Carry torque from a gear wheel to a customer's plain 45 mm h6 shaft, which slides in. Positions are along the axis from the gearbox's middle.

- Gear wheel: bore 68 mm, from −30 to 4, pressed on, with a 12 × 8 × 28 key.
- Two 6013 bearings, 65 mm bore, from 40 to 58 on each side. A loose spacer fills −40 to −30.
- Lip seals on 65 mm, from 62 to 72 on each side.
- Shrink disc: bore 62 mm, from −113 to −85, pressing from −105 on. It squeezes the shaft onto the customer's.

Everything on the minus side is fitted from that end. Torque is 116 N m continuous at 537 rpm, and 600 N m in a jam. The wheel's helical teeth push along the axis. Oil inside, splashes outside. We build 400 a year.

At the disc, a jam gives 16 × 600,000 × 62 / (π × (62⁴ − 45⁴)) = 18 MPa. Strength is easy; round, smooth seats matter more. I turn the shaft from C45 tube, quench and temper it, induction-harden the seals' tracks, from 60 to 74 on each side, to 55 HRC, and grind the seats and bore. Tempered C45 alone has only about 25 HRC, and a lip seal needs at least 45: on a softer track, grit from the splashes would soon wear a groove that leaks oil.

The diameters rise from the disc's end: 62, 65, 68, then a 74 collar from 4 to 40. The wheel stops against one side of the collar and the far bearing against the other. The wheel's seat is 0.08 oversize, but its first 8 mm is a slip fit, so the key finds its keyway before the press begins.

The shaft is 194 long, from −112 to 82, which covers the disc's pressing length and both seals. The bore is 45 H7 for 35 mm at each end and 46 between, so the customer's shaft slides in easily and bears at the ends.

The part in CadQuery (millimetres):

```python
"""Hollow shaft."""

import cadquery as cq

WHEEL_PRESS = 0.08
OUTPUT_PILOT = 8
JOURNAL = 0.014  # a shaft's oversize in its bearing, k5; the outer rings slide into H7 seats
HUB_SLIP = 0.03
LEAD = 0.8  # lead-in chamfer
OUTPUT_KEY = (12, 8, 28, 5)
OUTPUT_BEARING, OUTPUT_BEARING_Y = (65, 100, 18), 40  # 6013
SHAFT_BORE, SHAFT_ENDS, HUB_D, HUB_END = 45, (-112, 82), 62, -80  # bore 45 H7 for the machine's shaft
WHEEL_SEAT_D, COLLAR_D, WHEEL_Y = 68, 74, (-30, 4)
OUTPUT_KEY_AT = sum(WHEEL_Y) / 2


def turned(profile):
    """The solid of an outline of (radius, z) points, revolved about z."""
    return cq.Workplane("XZ").polyline(profile).close().revolve(360, (0, 0), (0, 1))


def hollow(outside, inside):
    return turned(outside + inside[::-1])


def keyseat(key, shaft_d, middle):
    """The room of a key in a shaft along z, on its +x side."""
    width, height, length, depth = key
    floor = cq.Plane(origin=(shaft_d / 2 - depth, 0, middle), xDir=(0, 0, 1), normal=(1, 0, 0))
    return cq.Workplane(floor).slot2D(length, width).extrude(height)


def hollow_shaft_profile():
    hub, journal, seat, collar, bore = (HUB_D - HUB_SLIP) / 2, (OUTPUT_BEARING[0] + JOURNAL) / 2, (WHEEL_SEAT_D + WHEEL_PRESS) / 2, COLLAR_D / 2, SHAFT_BORE / 2
    (y0, y1), (w0, w1), pilot = SHAFT_ENDS, WHEEL_Y, (WHEEL_SEAT_D - HUB_SLIP) / 2
    step = w0 + 0.5 + OUTPUT_PILOT
    outside = [(hub - LEAD, y0), (hub, y0 + LEAD), (hub, HUB_END), (journal, HUB_END + 4), (journal, w0 + 0.5), (pilot - LEAD, w0 + 0.5), (pilot, w0 + 0.5 + LEAD), (pilot, step), (seat, step),
               (seat, w1), (collar, w1), (collar, OUTPUT_BEARING_Y), (journal, OUTPUT_BEARING_Y), (journal, y1 - 4), (hub, y1)]
    relief = bore + 0.5  # the machine's shaft bears at both ends only
    return outside, [(bore + LEAD, y0), (bore, y0 + LEAD), (bore, y0 + 35), (relief, y0 + 38), (relief, y1 - 38), (bore, y1 - 35), (bore, y1 - LEAD), (bore + LEAD, y1)]


result = hollow(*hollow_shaft_profile()).cut(keyseat(OUTPUT_KEY, WHEEL_SEAT_D, OUTPUT_KEY_AT))
```
